A cable as thick as a pencil, 7 mm, runs from a humanoid's chest to each leg and forms a loop beside the waist, which turns 42° either way and leans 30° forward. Something must hold that loop and fence it in at the front, so that it can't wander out to the swinging arm.

Measure outward from the robot's middle and up from the top of the pelvis plate. The plate is 12 mm thick; its front edge offers two M4 threads, at 113 and 128 out and 6 below the top. The loop lies behind that edge, between 92 and 157 out and up to 66 high; it is 157 out as low as 34 up. A hip's belt crosses the plate here in a guard 10.5 high, which reaches 101 out at that edge. Hold the cable about 28 above the plate with a bought clip, whose one M4 screw sits 11.5 below the cable's middle. The chest's underside is 96 up and the arm hangs beyond 220 out. The chest leans about an axis 60 up; its front wall stands about 118 before that axis, and the pelvis plate's edge 26.

Loads are the cable's pull and a stray hand. One per side, two a year.

A flat plate does both jobs: it stands on the pelvis plate's edge and spreads in front of the loop. I mill it from 8 mm 6061, which gives the clip's M4 screw two diameters of thread.

The foot is 34 mm wide for its two screws. Above it the plate widens to 84 mm, from 78 to 162 out, and ends 70 up. That spans the loop's width, and it leaves 26 mm to the chest at rest.

The outer edge stands at 162 out from 30 up to the top, 5 mm beyond the loop. Sloped straight from the foot to the top corner, it would be only 147 out at 34 up, 10 mm short of the loop, which could slip round it there.

One miss is not the plate's to cure. With the waist turned 42°, the plate's top edge runs out to some 132 mm before the waist's axis, and so crosses under the chest's front wall at 118: a forward lean of 12° brings that wall down the 26 mm and onto the plate. A plate low enough to clear it would no longer fence the loop, so I ask the designer of the waist's controller to bar a forward lean of over 10° while the waist is turned more than 10°. At 10° the wall's lower edge is still 75 up, 5 mm above the plate. Until that limit is set, the chest can strike the plate.

Since it only fences a cable, three windows lighten it and leave a lattice. Their corners have a 3.5 mm radius for a 6 mm cutter; the outline's hollow corners have 8.5.

All holes go straight through and no face is special, so the same piece turned over fits the other side.

CAD program (FreeCAD, mm):

```python
"""Flank bracket. Stands before a hip's belt, and holds the loop of the leg's trunk cable clear of the arm; x is outward, y up."""

import math

import FreeCAD as App
import Part
from FreeCAD import Vector

CLEAR = {2: 2.4, 2.5: 2.9, 3: 3.4, 4: 4.5, 5: 5.5, 6: 6.6}
PLATE_T = 8
PELVIS_T = 12
FLANK = [(106, -12), (140, -12), (140, 16), (162, 28), (162, 70), (78, 70), (78, 16), (106, 16)]  # a front bracket: outward, and up from the plate's top; its outer edge stands beyond the loop
FLANK_WINDOWS = [[(84, 22), (111, 22), (84, 58)], [(124, 22), (136, 22), (153, 64), (140, 64)], [(117, 24), (133, 64), (87, 64)]]
FLANK_SCREWS, FLANK_CLIP, LATTICE_R = (113, 128), (123, 17), 3.5


def slab(face, z0, z1):
    """Extrudes a face from z0 to z1."""
    return face.translated(Vector(0, 0, z0)).extrude(Vector(0, 0, z1 - z0))


def drilled(places, d, depth):
    """Holes that go in against z from each place."""
    return [Part.makeCylinder(d / 2, depth, place, Vector(0, 0, -1)) for place in places]


def eased(points, outer, inner=8.5):
    """A counter-clockwise polygon with its corners rounded, the hollow ones to suit the cutter."""
    corners = [Vector(x, y, 0) for x, y in points]
    arcs = []
    for a, b, c in zip(corners[-1:] + corners, corners, corners[1:] + corners[:1]):
        r = outer if (b - a).cross(c - b).z > 0 else inner
        back, ahead = (a - b).normalize(), (c - b).normalize()
        half = back.getAngle(ahead) / 2
        reach = r / math.tan(half)
        middle = b + (back + ahead).normalize() * (r / math.sin(half) - r)
        arcs.append((b + back * reach, middle, b + ahead * reach))
    edges = []
    for arc, following in zip(arcs, arcs[1:] + arcs[:1]):
        edges.append(Part.Arc(*arc).toShape())
        edges.append(Part.LineSegment(arc[2], following[0]).toShape())
    return Part.Face(Part.Wire(edges))


bracket = slab(eased(FLANK, 3), -PLATE_T / 2, PLATE_T / 2)
cuts = [slab(eased(window, LATTICE_R), -PLATE_T, PLATE_T) for window in FLANK_WINDOWS]
cuts += drilled([Vector(x, -PELVIS_T / 2, PLATE_T / 2) for x in FLANK_SCREWS], CLEAR[4], PLATE_T)
cuts += drilled([Vector(*FLANK_CLIP, PLATE_T / 2)], 4, PLATE_T)

result = bracket.cut(cuts)
Part.show(result)
```
